An optical plug is held in its cage by two sprung flaps, one in each side. We need the moving piece that lifts both when a handle is pulled; 100,000 a year. Datums: plug tip y 0, heat face z 0, centre x 0; mm.

Flaps drop behind housing shoulders at y 33.8 and must be lifted past x 8.83; nothing may stand beyond x 9.18 there. Side grooves are 4.1 high about z 4.25. Their floors are at x 7.65 from y 33.8 to 45.2, x 8.4 from 47 to 57.7, and x 7.65 from 59.5. A notch 1.9 high runs forward through each shoulder, ending in a closed channel, x 7.65 to 8.45, y 25.7 to 28.6.

Stop pockets above the grooves, y 50.46 to 55.44, reach z 7.65 and allow 1.9 travel. The housing's rear top is z 9.25. Return springs, 1.6 diameter, start at y 63.9, x ±5, z 8.45, in slots 1.85 wide, y 62.7 to 69.2, open at the top. A plastic handle, moulded on behind y 60, pulls 30 N at z -0.7.

Both flaps have to rise together in 1.9 mm of travel, inside shallow grooves. One stainless 304 strip, 0.5 mm thick, does this with two arms joined by a bridge over the housing. A progressive die cuts and bends it, with inside bend radii of 0.5 mm.

Each arm lies low under its flap, then climbs 0.875 mm in a 23° wedge. Pulled back fully, the wedge's outer face at the shoulder is at x 9.12, past the required 8.83. The tip turns in again and runs in the closed channel, so it cannot splay.

Lugs 3 mm long and 1.2 mm high end the stroke. Behind them the arm steps inward by 0.75 mm. At 30 N that step sees 15 x 0.75 / 0.158 = 71 MPa. The handle pulls 4.95 mm below the arm's middle, which adds about 15 x 4.95 / 1.2 = 62 MPa, and tension 8 MPa: 141 MPa, about two thirds of this steel's yield.

Two tangs, bent down out of windows in the bridge, push the springs. Two 2 mm holes in each cheek let the handle's plastic lock through.

The model, in CadQuery:

```python
"""Slider."""

from math import copysign, radians, tan
import cadquery as cq

WIDTH, HEIGHT = 18.35, 8.5
STOP_Y = 4.2
SHOULDER_Y = STOP_Y + 29.6
BLOCK_HIGH = HEIGHT + 1.6
SHEET = 0.5
BEND_R = 0.5
BLANK_R = 0.25
K_FACTOR = 0.38
ARM_Z, ARM_H, TIP_H = HEIGHT / 2, 3.8, 1.6  # the wedge lies in a notch of the shoulder
INNER_X, OUTER_X, WEDGE_X = 8.05, 8.8, (WIDTH - SHEET) / 2  # the strip's middle plane where it dips, in the body's side and on the wedge
JOGGLE, CREST_L = 23, 0.9
JOGGLE_RUN, WEDGE_RUN = ((x - INNER_X) / tan(radians(JOGGLE)) for x in (OUTER_X, WEDGE_X))
TIP_Y, TIP_END = 26, SHOULDER_Y - 2 * WEDGE_RUN - CREST_L  # the tip runs behind the castings' wall
HEAD_Y, DIP_END, FLUSH_END = SHOULDER_Y + 0.7, 43, 58
ARM_PATH = [(INNER_X, TIP_Y), (INNER_X, TIP_END), (WEDGE_X, TIP_END + WEDGE_RUN), (WEDGE_X, SHOULDER_Y - WEDGE_RUN), (INNER_X, SHOULDER_Y),
            (INNER_X, DIP_END), (OUTER_X, DIP_END + JOGGLE_RUN), (OUTER_X, FLUSH_END), (INNER_X, FLUSH_END + JOGGLE_RUN)]
LUG_Y = (50.5, 53.5)
LUG_H = 1.2
BRIDGE_Y, BRIDGE_TOP = (62, 68.4), BLOCK_HIGH - 0.2
BRIDGE_UNDER = BRIDGE_TOP - SHEET
PLATE_LOW, TAIL_Y, TAIL_Z = -0.8, 71.3, (1.5, 5.5)
KEY_HOLES, KEY_D = [(65, 5.8), (66, 1.8)], 2
TANG_X, TANG_Y, TANG_W, TANG_H, TANG_GAP = 5, 62.9, 1.5, 1.4, 0.6
TANG_FLAT = radians(90) * (BEND_R + K_FACTOR * SHEET) + TANG_H - BEND_R
WINDOW_Y = (TANG_Y - 0.2, TANG_Y + TANG_FLAT + TANG_GAP)
SPRING_Y = TANG_Y + BEND_R + SHEET


def strip(workplane, points, radius=BEND_R + SHEET / 2, width=SHEET):
    """The section of a bent strip whose middle runs through the points."""
    points = [cq.Vector(*point) for point in points]
    outline = None
    for path in (points, points[::-1]):  # up the left side, then back down the other
        runs = [(b - a).normalized() for a, b in zip(path, path[1:])]
        normals = [cq.Vector(-run.y, run.x) for run in runs]
        start = path[0] + normals[0] * (width / 2)
        end = path[-1] + normals[-1] * (width / 2)
        if outline is None:
            corner = path[0] - normals[0] * (width / 2)
            outline = workplane.moveTo(corner.x, corner.y)
        outline = outline.lineTo(start.x, start.y)
        for point, run, before, after in zip(path[1:-1], runs[1:], normals, normals[1:]):
            r = copysign(radius, run.dot(before))  # positive where the path turns left
            halfway = (before + after).normalized()
            centre = point + halfway * (r / halfway.dot(before))
            a, b, c = (centre + normal * (width / 2 - r) for normal in (before, halfway, after))
            outline = outline.lineTo(a.x, a.y).threePointArc((b.x, b.y), (c.x, c.y))
        outline = outline.lineTo(end.x, end.y)
    return outline.close()


def slider_side():
    """The outline (y, z) of one side of the slider, from the bridge round the arm's tip and the tail back to the bridge."""
    high, low = ARM_Z + ARM_H / 2, ARM_Z - ARM_H / 2
    return [(BRIDGE_Y[0], BRIDGE_TOP), (BRIDGE_Y[0], high), (LUG_Y[1], high), (LUG_Y[1], high + LUG_H), (LUG_Y[0], high + LUG_H), (LUG_Y[0], high),
            (HEAD_Y, high), (HEAD_Y, ARM_Z + TIP_H / 2), (TIP_Y, ARM_Z + TIP_H / 2), (TIP_Y, ARM_Z - TIP_H / 2), (HEAD_Y, ARM_Z - TIP_H / 2), (HEAD_Y, low),
            (BRIDGE_Y[0], low), (BRIDGE_Y[0], PLATE_LOW), (TAIL_Y, PLATE_LOW), (TAIL_Y, TAIL_Z[0]), (BRIDGE_Y[1], TAIL_Z[1]), (BRIDGE_Y[1], BRIDGE_TOP)]


middle, bend_z = BRIDGE_TOP - SHEET / 2, BRIDGE_UNDER - BEND_R

# One arm: it lies in the body's side, dips under the cage's flap, rises in a wedge and turns in again at its tip
arm = strip(cq.Workplane("XY", origin=(0, 0, PLATE_LOW)), [*ARM_PATH, (INNER_X, TAIL_Y)]).extrude(bend_z - PLATE_LOW)
outline = slider_side()
side = (
    cq.Sketch()
    .polygon([*outline, outline[0]])
    .vertices("not >Y")
    .fillet(BLANK_R)
    .reset()
    .push(KEY_HOLES)
    .circle(KEY_D / 2, mode="s")
    .reset()
)
arm = arm.intersect(cq.Workplane("YZ").placeSketch(side).extrude(WIDTH, both=True))

# Half the bridge, with a tang bent down out of a window
bridge = strip(
    cq.Workplane("XZ", origin=(0, BRIDGE_Y[0], 0)), [(0, middle), (INNER_X, middle), (INNER_X, bend_z - 1)]
).extrude(-(BRIDGE_Y[1] - BRIDGE_Y[0]))
window = (
    cq.Workplane("XY", origin=(TANG_X, sum(WINDOW_Y) / 2, BRIDGE_UNDER))
    .box(TANG_W + 2 * TANG_GAP, WINDOW_Y[1] - WINDOW_Y[0], SHEET, centered=(True, True, False))
    .edges("|Z")
    .fillet(BLANK_R)
)
tang = strip(
    cq.Workplane("YZ", origin=(TANG_X - TANG_W / 2, 0, 0)),
    [(WINDOW_Y[0], middle), (SPRING_Y - SHEET / 2, middle), (SPRING_Y - SHEET / 2, BRIDGE_UNDER - TANG_H)],
).extrude(TANG_W)

result = arm.union(bridge).cut(window).union(tang).mirror("YZ", union=True)
```
